This part tops a nitriding retort, 1,100 mm outside with an 8 mm wall, seats its lid and roofs the water channel that cools the seal. Heights start at the channel's top edge, where the retort wall and the channel's outer wall (690 mm outside radius, 6 mm thick) meet it from below; a 26.9 mm water outlet opens upward at +2 mm, 655 mm from the axis, and must draw off all air, while a guide-pin bracket joins the rim from +7 to +23 mm. Above, the lid's flat face closes metal to metal over a 12 mm silicone cord, 1,248 mm inside diameter, and a 12 mm square ceramic rope at 580 mm radius, and its plug, 530 mm in radius, passes through; clamps press with 32 kN, the ammonia reaches 5 kPa and 580 °C, the water 2 bar, and 40 are needed yearly.

Everything here serves the silicone cord, which must be squeezed evenly and kept cool. Its groove is 9.5 mm deep, so closing metal to metal squeezes the cord by 2.5 / 12 = 21%. At 15 mm wide the groove is 79% full, which leaves room for the rubber to swell. The cord lies against the outer wall, where gas pressure pushes it anyway.

The rope, nearer the hot gas, shields the cord. Its groove is 10.5 mm deep and presses it by 1.5 mm.

Air under the flange would leave the seal uncooled. A pocket 50 mm wide and 12 mm deep lets the outlet stand above the underside, so water wets the whole roof before it leaves. At 28 mm thick, 6.5 mm of steel remains where pocket and cord groove overlap.

The 1,084 mm bore is flush with the retort's inside, and a 5 mm chamfer leads the plug in. The ring is turned from 304, which resists the water, and stress-relieved. The seal face is cut after welding, which would distort it.

The model, in FreeCAD:

```python
"""Retort flange."""

import FreeCAD as App
import Part
from FreeCAD import Vector

RETORT_R = 550
RETORT_T = 8
FLANGE_R = 690
FLANGE_T = 28
JACKET_T = 6
OVERFLOW_BEND, OVERFLOW_POCKET_D, OVERFLOW_POCKET_H = 29, 50, 12  # EN 10253 DN20
SEAL_R, SEAL_CORD, SEAL_GROOVE_W, SEAL_GROOVE_H = 630, 12, 15, 9.5
ROPE_R, ROPE_W, ROPE_GROOVE_H = 580, 12, 10.5
WATER_OUT_ANGLE = 225


def polar(angle, r=0, z=0):
    """At radius r and height z."""
    return App.Rotation(Vector(0, 0, 1), angle).multVec(Vector(r, 0, z))


def bore(d, z0, z1, place):
    return Part.makeCylinder(d / 2, z1 - z0, place + Vector(0, 0, z0))


def about(width, middle=0):
    return middle - width / 2, middle + width / 2


def ring(outside, inside, height):
    return Part.makeCylinder(outside / 2, height).cut(Part.makeCylinder(inside / 2, height))


def groove(rs, zs):
    return ring(2 * rs[1], 2 * rs[0], zs[1] - zs[0]).translated(Vector(0, 0, zs[0]))


SEAL_GROOVE = (SEAL_R + SEAL_CORD / 2 - SEAL_GROOVE_W, SEAL_R + SEAL_CORD / 2), (FLANGE_T - SEAL_GROOVE_H, FLANGE_T)
ROPE_GROOVE = about(ROPE_W + 2, ROPE_R), (FLANGE_T - ROPE_GROOVE_H, FLANGE_T)
OVERFLOW = polar(WATER_OUT_ANGLE, FLANGE_R - JACKET_T - OVERFLOW_BEND)

part = ring(2 * FLANGE_R, 2 * (RETORT_R - RETORT_T), FLANGE_T)
top_circles = [e for e in part.Edges if isinstance(e.Curve, Part.Circle) and abs(e.CenterOfMass.z - FLANGE_T) < 0.01]
part = part.makeChamfer(5, [min(top_circles, key=lambda e: e.Curve.Radius)])
part = part.cut(groove(*SEAL_GROOVE))
part = part.cut(groove(*ROPE_GROOVE))
part = part.cut(bore(OVERFLOW_POCKET_D, 0, OVERFLOW_POCKET_H, OVERFLOW))

result = part
Part.show(result)
```
